- Upright plate of a two-walled cross beam between the girders of a 20 t rail cart.
- Datum: the cart's middle, and the upper face of the beam's lower flange.
- Girder walls face each other at ±638. The upper flange's underside is 461 up, level with that of the girder's top flange. Long welds run in the corners of the girders.
- Three straight cable tubes, 48 mm outside and 2.94 m long, cross all fourteen plates of a cart. Their axes are at 0 and ±460, 318 up, and they are pushed in after welding.
- Shear at each end: 30 kN.
- One plate of the fourteen also takes up to 7.2 kN, up or down, from the drive's torque arm, through welded ears 339 off the middle and 68 up.
- 840 a year.

Fourteen plates have to line up on three tubes, so accurate holes matter more than strength. Laser cutting gives outline and holes in one go, from 12 mm S235.

The plate fills its opening, 1,276 x 461 mm. Each hole is 54 mm for a 48 mm tube. Its centre is set 3 mm high, so the tube lies on the bottom of the hole and has 6 mm above it. From the hole's centre the tube can shift 3 mm each way. Plates set and welded by hand stray by 1 to 2 mm: a hole that is 2 mm off both sideways and in height is 2.8 mm off in all, and the tube still passes. A 49.5 mm hole would leave only 0.75 mm each way, and the tubes would jam.

The outer holes make the weakest section: 30 kN / (12 x 407) = 6 MPa. The torque arm's 7.2 kN adds little in the plane of the plate; the local bending at its ears is to be tested. All four corners are cut off by 25 mm to pass the girders' long welds.

CAD program (CadQuery, mm):

```python
"""Cross web, drawn flat: x runs across the cart and y up. Heights are given from the floor; the origin lies 481 above the brief's datum."""

import cadquery as cq

HEIGHT = 625
DECK_T = 12
UNDER = HEIGHT - DECK_T
TRACK = 750
BOX_IN = 67
BOX_W = 78
GIRDER_Z = 112
WEB_T = 12
WEB_OFF = BOX_IN + BOX_W / 2  # from a girder's middle to the middle of each of its walls
INNER_FACE = TRACK - WEB_OFF - WEB_T / 2
SNIPE = 25
BEAM_T = 20
BEAM_FOOT = GIRDER_Z + BEAM_T
BEAM_TOP = UNDER - BEAM_T
CONDUIT_D = 48
CONDUIT_Z = 450
CONDUIT_PLAY = 6  # the plates are welded by hand and stray by up to 2 sideways and in height
LEAD_Y = 460
CONDUITS = [-LEAD_Y, 0, LEAD_Y]  # motor, rail links, signals
HUNG = (0, -UNDER, 0)  # upright plates have their origin under the deck

holes = [(y, CONDUIT_Z + CONDUIT_PLAY / 2) for y in CONDUITS]  # each conduit lies on the bottom of its hole

conduit_holes = (
    cq.Workplane("XY", origin=HUNG)
    .pushPoints(holes)
    .circle((CONDUIT_D + CONDUIT_PLAY) / 2)
    .extrude(WEB_T, both=True)
)

result = (
    cq.Workplane("XY", origin=HUNG)
    .center(0, (BEAM_FOOT + BEAM_TOP) / 2)
    .box(2 * INNER_FACE, BEAM_TOP - BEAM_FOOT, WEB_T)
    .edges("|Z")
    .chamfer(SNIPE)
    .cut(conduit_holes)
)
```
